- Seals the sliding piston of a 200 µl air-displacement pipette. A leak shows at once as a dripping tip.
- Heights are from a ledge in the shaft, which faces up and runs from 7.2 to 8.5 across. Above it is a bore of 8.5.
- Piston: 4.00, polished steel, strokes 22 mm in steps of about 0.01, so it must not stick.
- O-ring 5 × 1, FKM, in a groove of 6.55 bore between −1.6 and −0.6. From there the bore flares to 7.2 at the ledge, which leads the O-ring in and leaves it room to spread upward. It seals against the shaft and has to be squeezed 15 to 25%; it is slid onto this part first.
- Below the groove the air chamber's mouth is 5.1 wide, narrowing to 4.7 at −2.6.
- A flat retainer presses down from above with 3 to 6 N, the least at the top of the stroke. Drag must stay below that.
- Autoclaved at 121 °C for 20 min, again and again.
- 20,000 a year.

PTFE has almost no stick-slip and stands the autoclave, but it creeps, so something elastic must keep it tight. The O-ring does that from outside.

The sleeve is 5 mm outside, which squeezes the 1 mm cord into 0.775 mm, or 22%. Its bore is 3.95 mm, 0.05 mm under the piston, and only the lower 1.5 mm is that tight. Above, it is relieved to 4.03 mm to keep drag down. I expect about 2 N, to be tested. The tight length lies under the O-ring.

An 8.4 mm rim, 0.8 mm thick, rests on the ledge over 14.7 mm². At 6 N that is 0.4 MPa, low enough for slow creep, which the pressed retainer follows. The lower end has a 15° lead-in 0.6 mm long with rounded edges, so the O-ring slides on uncut; this nose dips 0.4 mm into the chamber's mouth.

It is turned from rod in one chucking, which keeps bore and outside concentric.

The model, in build123d:

```python
"""Seal."""

from math import radians, tan
from build123d import *

UP = (Align.CENTER, Align.CENTER, Align.MIN)
SEAL_D = 5
SEAL_BORE = 3.95
SEAL_L = 2
SEAL_RIM = 0.8
SEAL_RIM_D = 8.4
SEAL_LEAD, SEAL_LEAD_ANGLE, SEAL_EDGE = 0.6, 15, 0.1  # lead-in for the O-ring, to ISO 3601-2
SEAL_NOSE_D = SEAL_D - 2 * SEAL_LEAD * tan(radians(SEAL_LEAD_ANGLE))
LIP_L, SEAL_RELIEF = 1.5, 4.03  # only the lip rubs on the piston


def turned(*outline):
    """A solid of revolution about z, from (radius, z) corners."""
    with BuildPart() as body:
        with BuildSketch(Plane.XZ):
            Polygon(*outline, align=None)
        revolve(axis=Axis.Z)
    return body.part


with BuildPart() as seal:
    add(turned((SEAL_BORE / 2, -SEAL_L), (SEAL_NOSE_D / 2, -SEAL_L), (SEAL_D / 2, SEAL_LEAD - SEAL_L), (SEAL_D / 2, 0), (SEAL_RIM_D / 2, 0),
               (SEAL_RIM_D / 2, SEAL_RIM), (SEAL_BORE / 2 + SEAL_RIM * tan(radians(30)), SEAL_RIM), (SEAL_BORE / 2, 0)))
    fillet(seal.faces().filter_by(GeomType.CONE).sort_by(Axis.Z)[0].edges().filter_by(GeomType.CIRCLE), SEAL_EDGE)
    with Locations((0, 0, LIP_L - SEAL_L)):
        Cylinder(SEAL_RELIEF / 2, SEAL_L, align=UP, mode=Mode.SUBTRACT)

result = seal.part
```
